Pilots break drone arms and buy spares, and dealers want one front arm that fits left and right. Datum: motor axis, x outward along the arm, in mm. Left side given; the right is its mirror image.

- Motor on top: M3 screws from below on 16 to 19 circles, with a free shaft end.
- Two plates clamp the root inward of x −64.5.
- M3 screws cross it at (−71, 0) and (−75.6, −13.1); both come out for a change.
- A third, at (−79.4, 1.1), stays in place while the arm slides out along +x.
- An M2 screw head, 3.8 across, hangs at (−86.2, 4.1).
- The opposite arm lies beyond the line through (−93.2, −5.6) and (−91.2, −10.7).
- Loads at the motor: 15 N in flight, 100 N in a hard landing.
- Motor wires lie along it; it must not conduct.
- Cheap to replace; 1,200 a year.

One arm for both sides means it must work turned over. It is therefore flat, solid and alike on both faces, with chamfers and screw lead-ins on each. Glass-epoxy laminate insulates the wires and keeps a spare cheap. It is routed from a 5 mm blank.

The landing sets the thickness. At the clamp edge the shank is 10.5 mm wide, so the stress is 100 × 64.5 / 42.5 mm³ = 152 MPa, against at least 345 MPa. The shank tapers towards the motor because the bending moment falls away there.

The root is forked: a 3.2 mm slot, open at the inner end, slides off the screw that stays. A side lobe reaches the second removable screw, and a small window between the three screws saves mass.

Four radial slots, 3.2 mm wide, take every motor circle from 16 to 19 mm, round a 6.3 mm shaft hole.

CAD program (CadQuery, mm):

```python
"""Front arm."""

from math import cos, radians, sin, tan
import cadquery as cq

M3_CLEAR = 3.2
ARM_T = 5.0  # two 2.4 sheets, pressed together with 0.2 of prepreg
EDGE_CHAMFER = 0.5
CORNER_R = 1.1
LEAD_IN = 0.3
MOTOR_Y = 89.0
FRONT_MOTOR = (44.7, MOTOR_Y)
FRONT_ANGLE = 69.0
STACK = 30.5
CAGE_Y = 13.7
CAGE_LEG = (29.8, CAGE_Y)
FRONT_NUT_REACH = 71.0
MOTOR_CIRCLES = (16.0, 19.0)  # between opposite M3 screws of 16 x 16 and 19 x 19 motors
SHAFT_HOLE_D = 6.3
TIP_HOLE_X, TIP_HOLE_L, TIP_HOLE_W = 13.3, 8.2, 5.2
PAD_TIP = (25.5, 0, 2.6)
PAD_SIDE = [(8.0, 10.7, 3.0), (5.4, 10.7, 2.0), (4.0, 9.2), (-4.0, 9.2), (-5.4, 10.7, 2.0), (-8.4, 10.7, 2.0), (-13.2, 3.8, 12.0)]
SHANK_TAPER = 1.6  # degrees a side
FRONT_SHANK = 74.5
ROOT_GAP = 0.15
FRONT_LOBE = [(22.5, 6.3, 2.0), (31.0, 8.7, 2.0), (33.2, 11.2, 2.0), (33.2, 15.5, 2.0), (31.0, 17.6, 2.0)]
FRONT_ROOT = [(8.9, 12.9), (16.5, 9.8), (16.5, ROOT_GAP), (22.0, ROOT_GAP), *FRONT_LOBE]
FORK_L, FORK_MOUTH_R = 12.0, 0.7  # the root is forked round the stack screw
ROOT_WINDOW_R = 2.0  # each root has a cut-out between its three screws
FRONT_ROOT_WINDOW = [(18.6, 8.0), (25.9, 10.2), (25.9, 15.2), (20.4, 16.4), (18.6, 11.5)]


def outline(corners, radius=CORNER_R):
    """A closed wire through the corners, each rounded by its own radius or the common one."""
    points = [cq.Vector(*c[:2]) for c in corners]
    radii = [c[2] if len(c) > 2 else radius for c in corners]
    arcs = []
    for before, point, after, r in zip(points[-1:] + points[:-1], points, points[1:] + points[:1], radii):
        back = (before - point).normalized()
        ahead = (after - point).normalized()
        setback = r / tan(back.getAngle(ahead) / 2)
        arcs.append((point + back * setback, point + ahead * setback))
    shape = cq.Workplane("XY").moveTo(arcs[-1][1].x, arcs[-1][1].y)
    for start, end in arcs:
        shape = shape.lineTo(start.x, start.y).tangentArcPoint((end.x, end.y), relative=False)
    return shape.close()


def other_side(corners):
    return [(x, -y, *rest) for x, y, *rest in corners]


motor = FRONT_MOTOR
angle = FRONT_ANGLE
shank = FRONT_SHANK
root = FRONT_ROOT
window = FRONT_ROOT_WINDOW
nut_reach = FRONT_NUT_REACH
stack_screw = (STACK / 2, STACK / 2)
post = CAGE_LEG


def local(corner):
    dx, dy = corner[0] - motor[0], corner[1] - motor[1]
    c, s = cos(radians(angle)), sin(radians(angle))
    return (dx * c + dy * s, dy * c - dx * s, *corner[2:])


neck_x, neck_y, _ = PAD_SIDE[-1]
side = [*PAD_SIDE, (-shank, neck_y + (shank + neck_x) * tan(radians(SHANK_TAPER)), 2.0)]
fork = local(stack_screw)
slot_from, slot_to = (d / 2 for d in MOTOR_CIRCLES)

fork_slot = (
    cq.Workplane("XY")
    .center(fork[0] - FORK_L / 2, fork[1])
    .slot2D(FORK_L + M3_CLEAR, M3_CLEAR)
    .extrude(ARM_T)
)
fork_mouth = cq.selectors.BoxSelector(
    (fork[0] - FORK_L, fork[1] - M3_CLEAR / 2 - 0.1, 0),
    (fork[0] - M3_CLEAR / 2 - 0.1, fork[1] + M3_CLEAR / 2 + 0.1, ARM_T),
)
part = (
    outline([PAD_TIP, *side, *map(local, root), *other_side(side)[::-1]])
    .extrude(ARM_T)
    .cut(fork_slot)
    .edges("|Z")
    .edges(fork_mouth)
    .fillet(FORK_MOUTH_R)
    .faces("<Z or >Z")
    .edges()
    .chamfer(EDGE_CHAMFER)
)

motor_holes = (
    cq.Workplane("XY")
    .circle(SHAFT_HOLE_D / 2)
    .polarArray((slot_from + slot_to) / 2, 45, 360, 4)
    .slot2D(slot_to - slot_from + M3_CLEAR, M3_CLEAR)
    .pushPoints([(TIP_HOLE_X, 0)])
    .ellipse(TIP_HOLE_L / 2, TIP_HOLE_W / 2)
    .extrude(ARM_T)
)
root_window = outline([local(corner) for corner in window], ROOT_WINDOW_R).extrude(ARM_T)
part = part.cut(motor_holes).cut(root_window)

screws = [(-nut_reach, 0), local(post)]
top = cq.Workplane("XY", origin=(0, 0, ARM_T))
below = cq.Workplane(cq.Plane(origin=(0, 0, 0), xDir=(1, 0, 0), normal=(0, 0, -1)))
result = (
    part.copyWorkplane(top)
    .pushPoints(screws)
    .cskHole(M3_CLEAR, M3_CLEAR + 2 * LEAD_IN, 90)
    .copyWorkplane(below)
    .pushPoints(other_side(screws))
    .cskHole(M3_CLEAR, M3_CLEAR + 2 * LEAD_IN, 90)
)
```
